We need a spacer that sets the four arms of a quadcopter at their angles while two flat plates clamp everything from above and below.

From the frame's centre (x forward, y left, mm), the arms' axes start at (±8, 0) and run outward at 45°. Each arm is 12 wide and 5 thick, of 7075-T6 plate. Its inner end is a right-angled point with sides parallel to x and y, which would meet at (±10, ±2); the tip is cut off square, 2 short of there, and the end's corners are rounded to 3.

M3 screws pass from plate to plate at (±22.5, 0). Both plates have 3.1 holes at (0, ±9.5) for 3 mm dowels. Each motor twists its arm with up to 0.18 N m about the vertical, and landings add sideways knocks. Arms must slide out and in again without loosening the spacer. Yearly need: 200.

The plates can clamp arms and spacer together only if all are equally thick. I therefore rout the key from the same 5 mm 7075-T6 plate as the arms.

Four sockets follow the arms' pointed ends with 0.1 mm of play on each face. Their inner corners have a 2.5 mm radius against the arm's 3 mm, so the arm seats on its flat faces and not in the corners. The mouths are rounded by 1 mm to lead a new arm in.

Between the sockets a web 3.8 mm wide runs out to each M3 screw, where the key widens again. The dowel holes are reamed to 2.98 mm: the dowels stay tight in the key and slide into the plates. A 10 mm hole passes through the centre.

CAD program (FreeCAD, mm):

```python
"""Arm key. Cut from the arms' own plate."""

import math
import FreeCAD as App
import Part
from FreeCAD import Vector

ROOT_X = 8  # the arms' axes run at 45 degrees from (+-ROOT_X, 0): a slightly stretched X
ARM_ANGLE = 45
ARM_Z, ARM_T, ARM_W = 37, 5, 12
POST_X = 26
KEY_OUTLINE, KEY_X, KEY_BAR_Y = [(26, 4), (10, 15)], 10, 2  # spacer between the plates, with a socket for each arm's root
KEY_PLAY, KEY_CORNER, KEY_BORE, KEY_SCREW_X, KEY_PIN_Y = 0.1, 2.5, 10, 22.5, 9.5
PIN_D = 3
PIN_PRESS = 0.02
M3_CLEAR = 3.2
CORNERS = [(1, 1), (1, -1), (-1, -1), (-1, 1)]  # front left, front right, rear right, rear left
KEY_SCREWS, KEY_PINS = [(KEY_SCREW_X, 0), (-KEY_SCREW_X, 0)], [(0, KEY_PIN_Y), (0, -KEY_PIN_Y)]


def both_sides(half):
    """A closed outline from its left half, which runs from front to rear."""
    return half + [(x, -y) for x, y in reversed(half)]


def four_quarters(quarter):
    """A closed outline from its front left quarter, which runs from the front to the side."""
    return both_sides(quarter + [(-x, y) for x, y in reversed(quarter)])


def on_arm(x, y):
    """A point of the front left corner, as (along, across) its arm."""
    p = App.Rotation(Vector(0, 0, 1), -ARM_ANGLE).multVec(Vector(x - ROOT_X, y, 0))
    return p.x, p.y


def arm_place(sx, sy, z=ARM_Z):
    return App.Placement(Vector(sx * ROOT_X, 0, z), App.Rotation(Vector(0, 0, 1), sy * (90 - sx * ARM_ANGLE)))


def polygon(points):
    """A closed wire through the points, at z = 0."""
    return Part.makePolygon([Vector(x, y, 0) for x, y in points + points[:1]])


def upright(shape):
    """The shape's edges that run through the plate's thickness."""
    return [e for e in shape.Edges if e.BoundBox.ZLength > ARM_T / 2]


ROOT_POINT = on_arm(KEY_X, KEY_BAR_Y)[0]  # where the root's two mitres would meet

point, half = ROOT_POINT - KEY_PLAY * math.sqrt(2), ARM_W / 2 + KEY_PLAY
socket = Part.Face(polygon([(POST_X, half), (point + half, half), (point, 0), (point + half, -half), (POST_X, -half)]))
socket = socket.extrude(Vector(0, 0, ARM_T))
socket = socket.makeFillet(KEY_CORNER, upright(socket))

outline = polygon(four_quarters(KEY_OUTLINE))
key = Part.Face(outline).extrude(Vector(0, 0, ARM_T))
for sx, sy in CORNERS:
    key = key.cut(socket.transformed(arm_place(sx, sy, 0).toMatrix()))
# rounds the outline's corners and the sockets' mouths, as a lead-in
key = key.makeFillet(1, [e for e in upright(key) if e.distToShape(outline)[0] < 1e-4])

holes = [Part.makeCylinder(KEY_BORE / 2, ARM_T)]
holes += [Part.makeCylinder(M3_CLEAR / 2, ARM_T, Vector(x, y, 0)) for x, y in KEY_SCREWS]
holes += [Part.makeCylinder((PIN_D - PIN_PRESS) / 2, ARM_T, Vector(x, y, 0)) for x, y in KEY_PINS]
for hole in holes:
    key = key.cut(hole)

result = key
Part.show(result)
```
